For picking up pens and other thin things, each of a robot hand's two fingers has a flat land at its tip, 15 mm long and 62 mm high, with 3 mm corners at the free end. With the hand shut, the two lands face each other in parallel, 2.2 mm apart. Both get one of these parts, which must all but close that space and grip with only about 3.3 N.

The screws at the fingers' pivots hang almost 33 mm below mid-height and touch the table first, so the part should reach nearly as low as the land does. An object weighs up to 250 g. It is dry indoor work, and the part is a wear item: 40 a year.

The space between the lands settles the thickness. Two pads of 1 mm leave 0.2 mm, so the fingers can shut fully without jamming, and the faces still meet nearly parallel on something thin.

Natural rubber with a friction of about 0.7 holds 2 x 0.7 x 3.3 = 4.6 N against the object's 2.5 N. I laser-cut it from self-adhesive sheet as a plain rectangle, 15 by 60 mm. It stays 1 mm inside the land at top and bottom, so its edge isn't rubbed loose on the table, and it still gets to within 3 mm of the surface. The 2 mm corners follow the land's 3 mm ones and give the edge no point to peel from.

The model, in CadQuery:

```python
"""Tip pad."""

import cadquery as cq

HAND_BAR = 16
SMALL_HORN_Z = 19
PADDLE_L = 98
PADDLE_T = 4
PADDLE_GAP = HAND_BAR / 2 + SMALL_HORN_Z
FACING_T = 1
TIP_Y = (82.5, PADDLE_L - 0.5)
TIP_H = 2 * (PADDLE_GAP + PADDLE_T - 1)  # the pads reach to 3 over a table that the pivot screws touch


def make_tip_pad():
    """Self-adhesive rubber, for pens and other thin things."""
    return (
        cq.Workplane("XY")
        .box(TIP_Y[1] - TIP_Y[0], TIP_H, FACING_T, centered=(True, True, False))
        .edges("|Z")
        .fillet(2)
    )


result = make_tip_pad()
```
